A die-cast cover closes the connection space at the rear of a motor, and this piece seals it against water jets and oil mist at up to 115 C. The cover's flat brim is a circle of 82.5 mm radius about the shaft's axis, cut off at x = -68 and x = 47, and notched back to x = -57.5 over the middle 77 mm of the first flat; the opening within it has a radius of 75 mm, cut off at x = -51 and x = 30. Four round feet, 9 mm across, at (-60.5, ±44) and (39.5, ±62), rest on the casting below and hold the brim 2 mm off it, each round an M5 screw. The casting's rim stands 86 mm or more from the axis, but at x = 63 on the side of the second flat. Within it, the heads of four M8 screws, 13 mm across, stand on the casting at (±44, ±79) and reach in to 83.9 mm from the axis. We need 3,000 a year.

The feet fix the gap at 2 mm whatever the screws' torque, so thickness alone sets the squeeze. A 3 mm sheet is compressed by a third, enough to follow two cast faces. Closed-cell silicone sponge does that under light screws, takes the heat and does not soak up water.

It is cut flat on a steel-rule die. The outer edge lies 0.5 mm beyond the brim and runs straight across its notch, and the inner edge follows the opening. That makes the strip 8 mm wide on the arcs and 17.5 mm along the two flats, where the screws are.

Holes of 10 mm pass the feet with 0.5 mm to spare all round. Die-cut sponge holds such holes and their spacing to about 0.5 mm, so with holes of 9.2 mm, which spare only 0.1 mm, foam can be trapped under a foot and hold the brim off its 2 mm. At least 4.5 mm of unbroken foam remains between each hole and the opening. Water that creeps down a screw therefore stays outside.

The model, in build123d:

```python
"""Cover gasket."""

from build123d import *

GASKET_T = 3
FOOT_D = 9
DOME_R, DOME_FROM, DOME_TO, DOME_CORNER, COVER_WALL = 78, -54, 33, 14, 3
BRIM_R, BRIM_FROM, BRIM_TO = 82.5, -68, 47
COVER_SCREWS = [(x, side * y) for x, y in ((-60.5, 44), (39.5, 62)) for side in (-1, 1)]


def cover_outline(r, x0, x1, corner, inset=0, z=0):
    """A circle with two flats and round corners."""
    with BuildSketch(Plane.XY.offset(z)) as outline:
        Circle(r - inset, mode=Mode.ADD)
        with Locations(((x0 + x1) / 2, 0)):
            Rectangle(x1 - x0 - 2 * inset, 2 * r + 2, mode=Mode.INTERSECT)
        fillet(outline.vertices(), corner - inset)
    return outline.sketch


def dome_outline(inset=0, z=0):
    return cover_outline(DOME_R, DOME_FROM, DOME_TO, DOME_CORNER, inset, z)


def brim_outline(inset=0, z=0):
    return cover_outline(BRIM_R, BRIM_FROM, BRIM_TO, 8, inset, z)


def gasket_outline():
    with BuildSketch() as outline:
        add(brim_outline(-0.5))
        add(dome_outline(COVER_WALL), mode=Mode.SUBTRACT)
        with Locations(*COVER_SCREWS):
            Circle(FOOT_D / 2 + 0.5, mode=Mode.SUBTRACT)  # die-cut sponge holds holes and spacing to about 0.5
    return outline.sketch


with BuildPart() as gasket:
    extrude(gasket_outline(), GASKET_T)

result = gasket.part
```
